Three of these wheels share the load between the sun and the fixed ring in the fast stage of a wheel drive's gearbox.

- Sun: 18 teeth. Ring: 72 inner teeth. Both are module 2 with a 20° pressure angle, and the wheel's axis lies 45 mm from theirs.
- A drawn-cup needle bearing, 26 mm outside and 16 mm long, is pressed into the wheel.
- Between the two thrust washers there are 16.4 mm.
- The sun brings 12 N m in steady work and 38 N m when the brake stops the truck, in either direction.
- The wheel turns at 1,250 rpm on its pin, splashed with gear oil.
- The drive should need no gear grinding.
- Yearly need: 1,200.

Sun and ring leave one tooth count: (72 − 18) / 2 = 27, which is 58 mm over the tips.

At 38 N m each planet takes 38 / (3 × 0.018) = 704 N from the sun. The face is 16 mm wide, as long as the needle bearing, and leaves 0.4 mm of play between the washers. The tooth root then sees roughly 704 / (16 × 2) × 3 = 66 MPa. It is bent both ways in every turn, once by the sun and once by the ring, but that is still little for case-hardened 16MnCr5.

The wheel is turned, hobbed and case hardened. Its flanks stay unground, so the teeth are cut 0.08 mm thin to leave backlash for distortion. Only the bore is ground afterwards, 0.02 mm under the bearing's 26 mm. Some 11 mm of steel remain between bore and tooth roots, so the press fit hardly strains the teeth.

The part in CadQuery (millimetres):

```python
"""First planet."""

import math
import cadquery as cq

LIGHT_PRESS = 0.02
LEAD = 0.5  # lead-in chamfer
PLANET = (2, 27)
PRESSURE_ANGLE, BACKLASH = 20, 0.08  # off each wheel, as the flanks stay unground after hardening
FIRST = dict(face=16, bore=13)


def polar(radius, angle):
    return radius * math.cos(math.radians(angle)), radius * math.sin(math.radians(angle))


def land(radius, z0, z1, start=LEAD, end=LEAD):
    """A diameter from z0 to z1 with its chamfers; negative chamfers open a bore."""
    first = [(radius - start, z0), (radius, z0 + abs(start))] if start else [(radius, z0)]
    last = [(radius, z1 - abs(end)), (radius - end, z1)] if end else [(radius, z1)]
    return first + last


def bore(radius, z0, z1, start=LEAD, end=LEAD):
    return land(radius, z0, z1, -start, -end)


def turned(outside, inside):
    """Round piece between an outer and an inner profile, both listed in rising z."""
    return cq.Workplane("XZ").polyline(outside + inside[::-1]).close().revolve(360, (0, 0, 0), (0, 1, 0))


def tip_radius(gear):
    return gear[0] * (gear[1] / 2 + 1)


def flank(gear, low, high, thicker):
    """(radius, half angle of the tooth) along an involute flank."""
    module, teeth = gear
    pressure = math.radians(PRESSURE_ANGLE)
    base = module * teeth / 2 * math.cos(pressure)
    points = []
    for step in range(6):
        r = low + (high - low) * step / 5
        roll = math.acos(min(base / r, 1))
        half = (math.pi / 2 + thicker / module) / teeth + math.tan(pressure) - pressure - math.tan(roll) + roll
        points.append((r, math.degrees(half)))
    return points


def tooth_gaps(gear, face):
    """The gaps of a hobbed wheel that has a tooth on X."""
    module, teeth = gear
    root, half = module * (teeth / 2 - 1.25), 180 / teeth
    side = flank(gear, root + 0.5 * module, tip_radius(gear) + 0.15 * module, -BACKLASH)
    left, right = [polar(r, half - a) for r, a in side], [polar(r, a - half) for r, a in side]
    gap = (
        cq.Workplane("XY")
        .moveTo(*left[0])
        .spline(left[1:], includeCurrent=True)
        .lineTo(*right[-1])
        .spline(right[-2::-1], includeCurrent=True)
        .threePointArc((root, 0), left[0])
        .close()
        .extrude(face)
        .val()
    )
    return cq.Workplane("XY").polarArray(0, half, 360, teeth).eachpoint(lambda loc: gap.moved(loc))


def planet_profiles(stage):
    return land(tip_radius(PLANET), 0, stage["face"]), bore(stage["bore"] - LIGHT_PRESS / 2, 0, stage["face"])


stage = FIRST

wheel = turned(*planet_profiles(stage)).cut(tooth_gaps(PLANET, stage["face"]))

result = wheel
```
